Two upright tubes at the front of an AGV's lifting hood end 6 mm above its lower edge, and this piece finishes them off below. Take the hood frame's front plane and its middle as datum. The tubes are 100 mm square with 6 mm walls, flush with that plane, centred 200 mm either side. Outside them, 50 mm square rails start 250 mm from the middle. A self-adhesive safety edge, 30 mm wide, runs from rail to rail, centred 22 mm behind the plane; it needs a continuous backing level with the rails' undersides. Something caught can press it up with 500 N. Leads rise 62 mm behind the plane, up to 125 mm off the middle. Five a year are needed.

One flat plate can do both jobs: shut the tubes and bridge the gap between them for the safety edge. I cut it by laser from 6 mm S355, 500 × 100 mm, so it reaches both rails and covers both tubes.

Between the tubes a notch of 280 × 50 mm opens to the rear. The leads pass there, and a strip 50 mm deep remains, as deep as the rails, which backs the whole width of the edge.

The strip spans 300 mm between the tubes. With 500 N in the middle it sees 500 × 300 / 4 / 300 mm³ = 125 MPa, even if nothing else holds it.

A 12 mm hole under each tube lets hot air out while the last weld closes it. The holes sit 75 mm behind the front plane, clear of the safety edge.

The part in CadQuery (millimetres):

```python
"""Mast foot. Closes both masts, and backs the safety edge from one front rail to the other. Leads rise behind its middle.
The origin is the plate's centre, 50 behind the hood frame's front plane; +Y points to the rear, and the underside lies on z = 0."""

import cadquery as cq

RAIL, MAST, MAST_X = (50, 50, 5, 8), (100, 100, 6, 12), 200
MAST_FOOT_T, MAST_VENT = 6, 12

notch = (
    cq.Workplane("XY", origin=(0, MAST[1] / 2, 0))
    .rect(2 * MAST_X - MAST[0] - 20, 2 * (MAST[1] - RAIL[0]))
    .extrude(MAST_FOOT_T)
    .edges("|Z")
    .fillet(10)
)

foot = (
    cq.Workplane("XY")
    .rect(2 * MAST_X + MAST[0], MAST[1])
    .pushPoints([(-MAST_X, MAST[1] / 4), (MAST_X, MAST[1] / 4)])
    .circle(MAST_VENT / 2)
    .extrude(MAST_FOOT_T)
    .cut(notch)
)

result = foot
```
